- The hollow shaft that turns a glass duct and its flask. Solvent vapour may reach it.
- Datum: its flask end, z along the axis.
- Bearings: 40 mm bore, 7 mm wide, inner rings 44.2 mm outside, at z = 5.5 to 12.5 and 68 to 75. They carry 120 and 90 N, and the inner rings must not creep.
- Pulley: between z = 57.5 and the upper bearing; bore 44.06 mm with two flats 41.06 mm apart; 0.45 N m.
- Plastic sleeve inside: Ø34 to z = 11, then Ø31.6 narrowing to 30.5 at z = 66, then fingers of Ø29.4 that spread by 0.5 mm a side. Two 3 mm spring pins hold it at z = 38, opposite each other.
- Lock pin: Ø3.9 with a tapered tip, pressed in at z = 20 to 19 mm from the axis. The user shouldn't have to turn the hub more than a quarter turn to find a place for it.
- Up to 320 rpm. One per machine, 4,000 machines a year.

Both bearing seats and the sleeve's bore must run true to each other, so the hub is turned, and its journals are then ground. Stainless 303 resists the vapour.

The journals are ground to 40.008 mm, a light press fit that keeps the inner rings from creeping. Between them the hub is 44 mm across. Its two shoulders locate the bearings and stay inside the rings' 44.2 mm, clear of the seals.

Two flats, 41 mm apart, are milled from z = 57.5 up to the upper shoulder. They drive the pulley, and their lower end is its seat.

The bore steps from 34 to 31.8 and then 30.5 mm, following the sleeve. At the last step the fingers have 0.55 mm a side to spread.

Four 4.5 mm holes round the hub give the lock pin a place every quarter turn. They are 2.65 mm deep plus the drill's point, which takes the pin's tip, and don't break into the bore. The two 3 mm holes for the spring pins do go through.

The part in build123d (millimetres):

```python
"""Hub. Its flask end, the brief's z = 0, lies at z = -88 here."""

from build123d import *

HEAD_SEAM = -20
HEAD_FLOOR = -86
BEARING_BORE = 40
BEARING_B = 7
LOWER_BEARING = HEAD_FLOOR + 3.5
HUB_D = 44
HUB_FLATS = 41
PULLEY_Z = -30.5
LOCK_ANGLE = 10.5
LOCK_Z = -68
LOCK_TRAVEL = 4
LOCK_TIP = 23
SLEEVE_PIN_Z = -50
JOURNAL = BEARING_BORE / 2 + 0.004  # k5
HUB_OUT = [(JOURNAL - 0.5, -88), (JOURNAL, -87.5), (JOURNAL, LOWER_BEARING + BEARING_B), (HUB_D / 2, LOWER_BEARING + BEARING_B),
           (HUB_D / 2, HEAD_SEAM), (JOURNAL, HEAD_SEAM), (JOURNAL, -12.5), (JOURNAL - 0.5, -12)]
HUB_IN = [(17, -88), (17, -76.5), (15.9, -75.4), (15.9, -26.6), (15.25, -26), (15.25, -12)]


def aimed(at, way, x=None):
    return Plane(at, x_dir=x, z_dir=way).location


def turned(section):
    with BuildPart() as part:
        with BuildSketch(Plane.XZ):
            Polygon(*section, align=None)
        revolve(axis=Axis.Z)
    return part.part


def hole(at, along, d, depth, **more):
    return dict(at=at, along=along, d=d, depth=depth, **more)


def drill(holes):
    """Takes drilled, countersunk and tapped holes out of the part that is being built."""
    tools = []
    for h in holes:
        r, depth = h.get("ream", h["d"]) / 2, h["depth"]
        mouth = [(r, 0)]
        if "tap" in h:
            mouth = [(h["tap"] / 2, 0), (h["tap"] / 2, h["tap_depth"]), (r, h["tap_depth"])]
        if "countersink" in h:
            mouth = [(h["countersink"] / 2, 0), (r, h["countersink"] / 2 - r)]
        tools.append(aimed(h["at"], h["along"]) * turned([(0, 0), *mouth, (r, depth), (0, depth + 0.6 * r)]))
    add(tools, mode=Mode.SUBTRACT)


LOCK_WAY = Vector(1, 0, 0).rotate(Axis.Z, LOCK_ANGLE)


def sleeve_pin_holes(r, depth):
    return [hole((side * r, 0, SLEEVE_PIN_Z), (-side, 0, 0), 3, depth) for side in (-1, 1)]


HUB_HOLES = [*[hole(tuple((LOCK_WAY * (HUB_D / 2)).rotate(Axis.Z, a) + Vector(0, 0, LOCK_Z)), tuple(-LOCK_WAY.rotate(Axis.Z, a)), 4.5, HUB_D / 2 - LOCK_TIP + LOCK_TRAVEL - 0.35)
               for a in range(0, 360, 90)], *sleeve_pin_holes(HUB_D / 2, 7)]

with BuildPart() as hub:
    add(turned(HUB_OUT + HUB_IN[::-1]))
    with BuildSketch(Plane.XY.offset(PULLEY_Z)), GridLocations(1, HUB_FLATS + 10, 1, 2):
        Rectangle(HUB_D, 10)
    extrude(amount=HEAD_SEAM - PULLEY_Z, mode=Mode.SUBTRACT)
    drill(HUB_HOLES)

result = hub.part
```
